- A collar that closes the gap between a robot's base and the foot standing above it, and hides the posts and trunk cable there.
- Datum: middle of the base, y to the rear, heights above the deck.
- Four posts of 40 mm diameter stand at x ±120, y -80 and 140. Each is held by an M8 screw in a 9 mm hole, so it can stand 0.5 mm off its place.
- The foot plate's underside lies 47 mm up. Between y -123 and 151 the plate is only 294 mm wide, and there the foot's covers leave their sides open up to 65 mm.
- The trunk cable rises at x -90, y 105, in a 20 mm sleeve.
- The collar goes on over the posts before the foot is fitted. It carries no load but knocks.
- Indoors, in plain sight. 100 a year.

Nothing loads this collar, so it needs no screws: the posts locate it and the foot plate keeps it down. It is printed in PA12 in one piece, sanded and painted, and needs no mould for its 302 x 292 mm.

The wall is 3 mm thick. Front and back end at 47 mm, right under the foot plate. The sides rise to 64.6 mm, 0.4 short of the covers' openings, and pass the plate's narrow part with 1 mm to spare, so from the side only a gap about 10 mm wide shows, at the front.

Four flat lugs, 3 mm thick, lie on the deck inside the walls. Each has a 42.4 mm hole, which leaves 1.2 mm of play all round its post. It needs 1 mm: a post can stand 0.5 mm off, and a print that is 0.3% out in size shifts each hole, 163 mm from the middle of the four, by another 0.5 mm. A hole of 40.4 mm would leave only 0.2 mm, and the collar might not go on. It can now shift by a little more than the 1 mm to spare at the foot plate, so it is centred by hand as the foot comes down. The rest of the inside is open, and the cable sleeve passes freely.

CAD program (FreeCAD, mm):

```python
"""Riser. The black collar between deck and foot; its sides rise into the foot's notches. z counts from the floor: the deck's top is at z = 187."""

import math
import FreeCAD as App
import Part
from FreeCAD import Vector

COLUMN_Y = 80  # the column stands behind the middle of the base
WALL = 3  # of covers
SEAM = 0.4  # between two covers
FAR = 600  # reaches past any piece


def block(x0, x1, y0, y1, z0, z1, radius=0):
    """A box between limits, its upright edges rounded."""
    box = Part.makeBox(x1 - x0, y1 - y0, z1 - z0, Vector(x0, y0, z0))
    if not radius:
        return box
    return box.makeFillet(radius, [e for e in box.Edges if e.BoundBox.ZLength > (z1 - z0) / 2])


DECK_Z = 184
DECK_T = 3
RISER_POSTS = [(x, y) for x in (120, -120) for y in (-80, 140)]
RISER_X, RISER_Y, FOOT_Z = 151, (-120, 172), 234
RISER_POST_D = 40
NOTCH = (-202, 70)
NOTCH_Z = 252
POST_PLAY = 2.4  # on the diameter of a lug's hole: a post stands up to 0.5 off its place, and the print's size shifts the hole by as much

y0, y1, foot = *RISER_Y, DECK_Z + DECK_T
riser = block(-RISER_X, RISER_X, y0, y1, foot, NOTCH_Z - SEAM, 8)
riser = riser.cut(block(WALL - RISER_X, RISER_X - WALL, y0 + WALL, y1 - WALL, foot, FAR, 5))
for start, end in ((-FAR, y0 + 8), (COLUMN_Y + NOTCH[1] - 2, FAR)):
    riser = riser.cut(block(-FAR, FAR, start, end, FOOT_Z, FAR))

lugs = []
for x, y in RISER_POSTS:
    side = math.copysign(1, x)
    x0, x1 = sorted((side * 96, side * (RISER_X - 1)))
    lug = block(x0, x1, y - 24, y + 24, foot, foot + WALL, 3)
    lugs.append(lug.cut(Part.makeCylinder((RISER_POST_D + POST_PLAY) / 2, WALL, Vector(x, y, foot))))
riser = riser.multiFuse(lugs).removeSplitter()

result = riser
Part.show(result)
```
